Both outer sides of a robot's shoulder have a round recess that shows screws or cables. One design of cover is wanted for both.

Measured from the recess's floor and centre:
- The recess is 100.6 mm across and 7 mm deep, and the cover should end flush with the arm.
- M3 threads, 7 mm deep, on a 58 mm circle at 60°, 180° and 300°. On the side with the screw heads the wall is only 6 mm thick there, so the threads open into a gear's grease.
- On one side, sixteen screw heads, 7 mm across, stand 4 mm high on a 77 mm circle. On the other, cables rise about 3 mm.
- A painted disc, 74 mm across and 0.8 mm thick, is taped onto the cover to hide its screws. It must lie flush, and a screwdriver must be able to lift it.
- There is no load beyond a knock from a hand.

200 a year, indoors.

Everything has to fit into 7 mm: 4 mm of screw heads, a skin, and the 0.8 mm disc. The underside is hollowed to 4.7 mm, which clears the heads by 0.7 mm everywhere but under the screwdriver's notch. Above it lie 1.5 mm of skin and then the disc's recess. Outside the disc the skin is 2.3 mm thick.

The cover is 100 mm across, with 0.3 mm of room all round, and its wall is 2 mm thick. Three posts, 9 mm across, stand on the recess's floor under the screws, so tightening can't bend the skin. They reach 33.5 mm from the centre; the gear's screw heads begin at 35 mm. The cover's own screws are countersunk, so that the disc lies flat over them. They are M3 x 12: 6.2 mm lies in the cover and 5.8 mm in the thread, so they end within the 6 mm wall. On the gear's side they take thread sealant, to keep the grease in.

A notch 4 mm wide and 1.5 mm deep at the disc's edge takes the screwdriver. The pad under it is 1 mm thick and hangs down to 4.5 mm, which leaves 0.5 mm above the screw heads. A pad of 1.5 mm would hang level with their tops, and a slightly thick print could ride on them. Sintered PA12 makes posts, hollow and notch in one piece.

The model, in CadQuery:

```python
"""Shoulder cover."""

import math
import cadquery as cq

LEG_Y = (85, 109)
COVER_D, COVER_FLOOR, COVER_PCD, BADGE_D, BADGE_T = 100, 102, 58, 74, 0.8
COVER_ANGLES = (60, 180, 300)
PRY_W, PRY_DEPTH = 4, 1.5  # notch under the disc's edge


def polar(pcd, angles):
    return [(pcd / 2 * math.cos(math.radians(a)), pcd / 2 * math.sin(math.radians(a))) for a in angles]


COVER_H = LEG_Y[1] - COVER_FLOOR

r, skin = COVER_D / 2, COVER_H - 2.3
badge_r, badge_z = BADGE_D / 2 + 0.3, COVER_H - BADGE_T
screws = polar(COVER_PCD, COVER_ANGLES)

cover = (
    cq.Workplane("XZ")
    .polyline([(r, 0), (r, COVER_H), (badge_r, COVER_H), (badge_r, badge_z), (0, badge_z), (0, skin), (r - 2, skin), (r - 2, 0)])
    .close()
    .revolve(360, (0, 0, 0), (0, 1, 0))
    .faces(">Z")
    .edges(cq.selectors.RadiusNthSelector(-1))
    .fillet(0.6)
)

# screw posts and countersunk holes
cover = cover.union(cq.Workplane("XY").pushPoints(screws).circle(9 / 2).extrude(skin))
cover = (
    cover.copyWorkplane(cq.Workplane("XY", origin=(0, 0, badge_z)))
    .pushPoints(screws)
    .cskHole(2 * 1.75, 2 * 3.4, 2 * math.degrees(math.atan2(3.4 - 1.75, 1.85)))
)

notch = cq.Workplane("XY", origin=(0, -BADGE_D / 2 - 0.5, COVER_H - PRY_DEPTH))
pad = notch.rect(2 * PRY_W, 2 * PRY_W).extrude(-1)  # a thicker pad could ride on the screw heads
cover = cover.union(pad).cut(notch.rect(PRY_W, 5).extrude(PRY_DEPTH))

result = cover
```
